A robot's wire harness, about 17 mm across in its braid, passes through a steel sleeve. Design the piece that keeps it off the sleeve's edges; the same piece serves both ends.

Take the sleeve's end face as datum. The bore is Ø34, with its edge chamfered by 0.5 to 1 mm. The end face is flat out to at least Ø36.9. At the upper end a hole of Ø54 continues beyond the sleeve. Over the lower end, with the piece already in it, a slit hub bored Ø38 is slid on and clamped, flush with the end face. At the lower end the harness leaves sideways into a coil, so it leans on the mouth and shifts a little with each swing of the axis.

Sleeve and harness turn together. There is no load but the wires' own pull. The piece must stay in place without screws. Some grease may reach it. We build 400 robots a year with two in each, so 800.

Wires that lean on an edge and shift need a smooth, soft mouth. Acetal slides well, is not harmed by grease and turns cleanly. At 800 a year it is turned from rod and parted off, with no mould to pay for.

The spigot is Ø34.2 and 12 mm long, so it grips the Ø34 bore with 0.2 mm of interference. It needs that much in the cold: over 34 mm, acetal shrinks about 0.0034 mm per °C more than steel, so a new bush is loose 59 °C below the temperature at which it was fitted, and one that has crept to half its grip is loose at 29 °C below. The lower one can then drop out. With only 0.08 mm of interference, these limits would be 24 and 12 °C below. A 1 mm taper at its tip starts it straight. A lip of Ø37.5, 4 mm high, stops it on the sleeve's end face and covers the steel edge. A lip of Ø38 would have no clearance in the Ø38 hub that must pass over it at the lower end; this one has 0.25 mm all round.

The Ø30 bore leaves the 17 mm harness loose. It opens to Ø36 through the lip, where the wires turn away. A 3 mm radius leads from the bore to the end face, and the rim is rounded by 0.5 mm: a mouth of two cones would have ridges at Ø32 and Ø36 for the wires to rub on, and a square rim would be one more edge. At the inner end it opens to Ø32, so that only a low step, about 1 mm, meets the braid when the harness is drawn through.

The part in build123d (millimetres):

```python
"""Sleeve bush."""

import math
from build123d import *

DRILL_POINT = 140
NOTCH_RUN = 14


def polar(radius, angle):
    return radius * math.cos(math.radians(angle)), radius * math.sin(math.radians(angle))


def drill_depth(holes):
    return holes.depth + 3 * holes.pitch


def spin(points, on=Plane.XY, mode=Mode.ADD):
    """Revolves a half section, given as radius and height, about the seat's normal."""
    section = Face(Wire.make_polygon([on.from_local_coords((r, 0, z)) for r, z in points]))
    revolve(section, Axis(on.origin, on.z_dir), mode=mode)


def pad(outline, low, high, on=Plane.XY, mode=Mode.ADD, taper=0):
    extrude(on.offset(low) * outline, amount=high - low, dir=on.z_dir, taper=taper, mode=mode)


def notch(*notches):
    for on, radius, angle, depth, wide in notches:
        pad(egg(polar(radius + wide / 2, angle), wide / 2, polar(radius + NOTCH_RUN, angle), wide / 2), -depth, 0.5, on, Mode.SUBTRACT)


def drill(*sets):
    """Plain and tapped holes; a blind thread has its pilot hole and drill point below it."""
    for holes in sets:
        r, core = holes.d / 2, (holes.d - holes.pitch) / 2
        section = [(0, 0.5), (r, 0.5), (r, -holes.depth), (0, -holes.depth)]
        if holes.pitch and not holes.through:
            tip = drill_depth(holes) + core / math.tan(math.radians(DRILL_POINT / 2))
            section[3:] = [(core, -holes.depth), (core, -drill_depth(holes)), (0, -tip)]
        tool = Solid.revolve(Face(Wire.make_polygon([(x, 0, z) for x, z in section])), 360, Axis.Z)
        add([holes.seat.location * Pos(x, y) * tool for x, y in holes.points], mode=Mode.SUBTRACT)


def egg(big, big_r, small, small_r, less=0):
    """Two circles and their common tangents."""
    a, b = Vector(big), Vector(small)
    way = math.degrees(math.atan2((b - a).Y, (b - a).X))
    spread = math.degrees(math.acos((big_r - small_r) / (b - a).length))
    p = [a + Vector(polar(big_r - less, way + t)) for t in (spread, 180, -spread)]
    q = [b + Vector(polar(small_r - less, way + t)) for t in (-spread, 0, spread)]
    return Face(Wire([Edge.make_three_point_arc(*p), Edge.make_line(p[2], q[0]), Edge.make_three_point_arc(*q), Edge.make_line(q[2], p[0])]))


def turned(section, *holes, notches=()):
    with BuildPart() as piece:
        spin(section)
        drill(*holes)
        notch(*notches)
    return piece.part


SLEEVE_IN = 17
BUSH_IN, BUSH_R, BUSH_LONG, BUSH_LIP = 15, SLEEVE_IN + 0.1, 12, 4  # the spigot's interference keeps its grip in the cold
BUSH_LIP_R = 18.75  # the hub, bored 38, passes over it
BUSH_MOUTH, BUSH_RIM = 3, 0.5  # radii of the lip's inner and outer edge
BUSH_SECTION = [(BUSH_IN, BUSH_LIP), (BUSH_IN, 3 - BUSH_LONG), (BUSH_IN + 1, -BUSH_LONG),
                (BUSH_R - 0.3, -BUSH_LONG), (BUSH_R, 1 - BUSH_LONG), (BUSH_R, 0), (BUSH_LIP_R, 0), (BUSH_LIP_R, BUSH_LIP)]

with BuildPart() as bush:
    add(turned(BUSH_SECTION))
    fillet(bush.edges().group_by(Axis.Z)[-1].sort_by(SortBy.RADIUS)[-1], BUSH_RIM)
    fillet(bush.edges().group_by(Axis.Z)[-1].sort_by(SortBy.RADIUS)[0], BUSH_MOUTH)

result = bush.part
```
